This part carries the front bearing of a hub motor in the end wall of its turning steel cup. Heights run outward from the wall's outer face.
- Cup: wall 1.8 mm thick with a 30 mm hole. The joint must keep out splashes and never loosen.
- Bearing: 10 × 22 × 6, outer ring turning with this part, from -5.9 to +0.1. Its inner ring, 13.8 across, must run free.
- Cover: rests at +6.4, held by three M2.5 screws on a 21 mm circle that reach 3.8 in, and centred by a 12 mm recess.
- Assembly: an 8 mm rod passes through the middle, and a press holds the rotor by the three threads. A rubber bung then closes the hole.
- Room: 32 mm across outside the wall. Behind its outer face the coils begin at 6 mm where their radius is 16, and come nearer further out.
- Load: 160 N radial and 78 N along the axle.
- Quantity: 30,000 a year.

The bearing's bore must run true and the screws need real threads, more than a 1.8 mm wall can give. A small turned piece in 6061-T6 does both, and it is soft enough to stake.

A 33 mm flange, 1.2 thick, bears on the wall's inside. The 30 mm spigot fills the hole, and metal staked out to 31 mm on the outside locks it. A collar turned to 31 mm would be 1 mm too wide to pass the hole, so it is turned 30 mm across and 0.68 high, and staked once it is in the cup. The same metal then stands 0.5 high. Sealant in the joint keeps water out, and no screws are needed.

The pocket is 0.01 mm under the bearing, for a press fit with retaining compound, inside a 2.5 mm wall. Beyond it a 16 mm relief, 0.6 deep, keeps the inner ring free.

The M2.5 holes are drilled 5.2 mm deep and stop 1.1 short of the pocket's floor, so they can't leak. An 11.7 mm pilot, 0.8 high, centres the cover, and the rod's 8 mm hole runs through it.

CAD program (build123d, mm):

```python
"""Bearing seat, drawn as turned, before it is staked. The outer face of the cup's end wall is at z = 19.7, and +z points outward."""

from build123d import *

COVER_SCREWS, COVER_PCD = 3, 21
COVER_SCREW_D = 2.5
CUP_FRONT = 19.7
END_T = 1.8
CUP_FLOOR = CUP_FRONT - END_T
PRESS = 0.01  # an M7 pocket is this much under its bearing
FRONT_BEARING, FRONT_BEARING_Z = (10, 22, 6, 13.8), 13.8
SEAT_REAR, SEAT_TOP, SEAT_D = 14, 26.1, 27
SEAT_FLANGE_D, SEAT_FLANGE_T, SEAT_SPIGOT_D = 33, 1.2, 30
STAKE_D, STAKE_H = 31, 0.5  # the collar once it is staked in the cup
SEAT_RELIEF_D, SEAT_RELIEF_Z = 16, 20.4
GUIDE_D = 8
PILOT_D, PILOT_H, PILOT_PLAY = 12, 0.8, 0.3
SEAT_THREAD_L, SEAT_DRILL_L, TAP_DRILL_D = 4.5, 5.2, 2.05
LEAD_IN = 0.4


def section(*corners):
    """Half a round piece from (r, z) corners; a third number rounds the corner, or chamfers it if negative."""
    with BuildSketch(Plane.XZ) as half:
        with BuildLine():
            Polyline([c[:2] for c in corners], close=True)
        make_face()
        for r, z, size in (c for c in corners if len(c) == 3):
            corner = half.vertices().sort_by_distance((r, z, 0))[0]
            if size > 0:
                fillet(corner, size)
            else:
                chamfer(corner, -size)
    return half.sketch


# the collar as turned: it passes the cup's hole, and holds the metal that staking spreads
collar_d = SEAT_SPIGOT_D
collar_h = STAKE_H * (STAKE_D ** 2 - SEAT_D ** 2) / (collar_d ** 2 - SEAT_D ** 2)

wall, floor = CUP_FLOOR, FRONT_BEARING_Z + FRONT_BEARING[2]
pocket, pilot = (FRONT_BEARING[1] - PRESS) / 2, (PILOT_D - PILOT_PLAY) / 2
with BuildPart() as seat:
    revolve(section((GUIDE_D / 2, SEAT_TOP + PILOT_H, -0.3), (pilot, SEAT_TOP + PILOT_H, -0.3), (pilot, SEAT_TOP),
                    (SEAT_D / 2, SEAT_TOP, -LEAD_IN), (SEAT_D / 2, CUP_FRONT + collar_h), (collar_d / 2, CUP_FRONT + collar_h),
                    *([(collar_d / 2, CUP_FRONT), (SEAT_SPIGOT_D / 2, CUP_FRONT)] if collar_d > SEAT_SPIGOT_D else []),
                    (SEAT_SPIGOT_D / 2, wall), (SEAT_FLANGE_D / 2, wall), (SEAT_FLANGE_D / 2, wall - SEAT_FLANGE_T),
                    (SEAT_D / 2, wall - SEAT_FLANGE_T), (SEAT_D / 2, SEAT_REAR, -LEAD_IN), (pocket, SEAT_REAR, -LEAD_IN), (pocket, floor),
                    (SEAT_RELIEF_D / 2, floor), (SEAT_RELIEF_D / 2, SEAT_RELIEF_Z), (GUIDE_D / 2, SEAT_RELIEF_Z, -LEAD_IN)), Axis.Z)
    with Locations((0, 0, SEAT_TOP)), PolarLocations(COVER_PCD / 2, COVER_SCREWS):
        Hole(COVER_SCREW_D / 2, SEAT_THREAD_L)
        Hole(TAP_DRILL_D / 2, SEAT_DRILL_L)

result = seat.part
```
